A 60 × 60 mm fan in a motor drive is located by pegs and has no screws. Four of these parts, one at each corner, press it down from its snap-on cover and keep it from rattling.
- The cover's flat underside is 2 mm above the fan frame. The frame's thickness varies by 0.5 mm either way.
- The corners are centred on a 50 mm square. The fan's bore is 57 mm across and must stay clear.
- The part stays on the cover when the fan is changed.
- The fan weighs 65 g and runs at about 5,000 rpm in dusty air, at 40 °C before it is heated.
- At four to a drive, the need is 120,000 a year.

The gap can be anything from 1.5 to 2.5 mm, so a rigid spacer would either rattle or strain the cover's snaps. Foam follows the gap. I take it 3 mm thick: it is squeezed by 0.5 mm in the widest gap and by 1.5 mm, half its thickness, in the narrowest, and so it always presses, provided that it springs back. The pad outlives the fan: after years at 1.5 mm it may meet a thinner frame and a gap of 2.5 mm, so it must lose less than 0.5 mm of its 1.5 mm squeeze, or a third. Cheap polyethylene foam can lose more. I take soft microcellular polyurethane. In the usual test, about a day at 70 °C squeezed by half, good grades lose a tenth of their thickness at most: the pad comes back to 2.7 mm and still presses. Years in warm air may take more, so pads held at 1.5 mm must still be aged in heat for some weeks, and must come back past 2.5 mm. A soft grade also spares the cover's snaps. The foam also damps the fan's hum.

Self-adhesive sheet keeps the pad on the cover, and a steel-rule die cuts many at a stroke, which suits 120,000 a year.

A square of 8 × 8 with 2 mm corners fits the frame's corner land. Its outer edges stay 1 mm inside the frame, and its inner corner stays 2 mm clear of the bore.

CAD program (FreeCAD, mm):

```python
"""Fan pad."""

import FreeCAD as App
import Part
from FreeCAD import Vector

FAN_PAD = (8, 8)
FAN_PAD_T = 3
FAN_PAD_R = 2

w, h = FAN_PAD
pad = Part.makeBox(w, h, FAN_PAD_T, Vector(-w / 2, -h / 2, 0))
corners = [e for e in pad.Edges if abs(e.CenterOfMass.z - FAN_PAD_T / 2) < 1e-6]
result = pad.makeFillet(FAN_PAD_R, corners)

Part.show(result)
```
